- Job: a guard band round a robot's elbow, at the running gap where the forearm turns and a hand may touch.
- Datum: the free end of the elbow's neck. The neck is 158 mm across and runs back 50 mm to the elbow's skin, which is 164 mm across.
- The forearm, also 164 mm across, begins 1.5 mm beyond the datum. It turns 190° each way at up to 180°/s and must never be touched.
- The band may stand up to 1.5 mm proud of the skin.
- It goes on over the neck's free end before the forearm is fitted, and carries no load but knocks and rubbing.
- Carton dust, splashes, 0 to 45 °C.
- 300 a year.

A hand or a carton edge will rub here, so the band should give and not chip. That points to TPU, injection moulded as one closed ring and bonded to the neck.

It fills the neck's full 50 mm and ends level with its free end, which leaves the 1.5 mm running gap open. The wall is 3.2 mm. The bore narrows from 159.2 mm at the inner end to 158.2 mm at the free end. This taper is the mould's draft, and it also helps assembly: the wide end goes over the neck first, and the adhesive has 0.1 to 0.6 mm of room all round.

Outside, the ring measures 165.6 mm at the inner end and 164.6 mm at the gap. It therefore stands 0.8 to 0.3 mm proud, and the soft face meets a hand before the metal does. A 0.5 mm chamfer breaks the edge beside the moving forearm.

CAD program (build123d, mm):

```python
"""Guard ring. Soft ring at the gap between elbow and forearm."""

import math
from build123d import *

R32 = 82
BAND_LONG, BAND_T = 50, 3  # length of the neck, and its depth below the skin


def chamfered(profile):
    """The corners of an outline; a third number on a point is its chamfer."""
    points = []
    for before, (x, y, *size), after in zip(profile[-1:] + profile[:-1], profile, profile[1:] + profile[:1]):
        if not size:
            points.append((x, y))
        for near in (before, after) if size else ():
            share = size[0] / math.hypot(near[0] - x, near[1] - y)
            points.append((x + (near[0] - x) * share, y + (near[1] - y) * share))
    return points


def half_section(profile):
    """The sketch of a turned shape, from its (radius, z) outline."""
    return Face(Wire.make_polygon([(r, 0, z) for r, z in chamfered(list(profile))]))


GUARD_RING = [(R32 - BAND_T + 0.6, -BAND_LONG), (R32 + 0.8, -BAND_LONG), (R32 + 0.3, 0, 0.5), (R32 - BAND_T + 0.1, 0)]

with BuildPart() as ring:
    revolve(half_section(GUARD_RING), Axis.Z)

result = ring.part
```
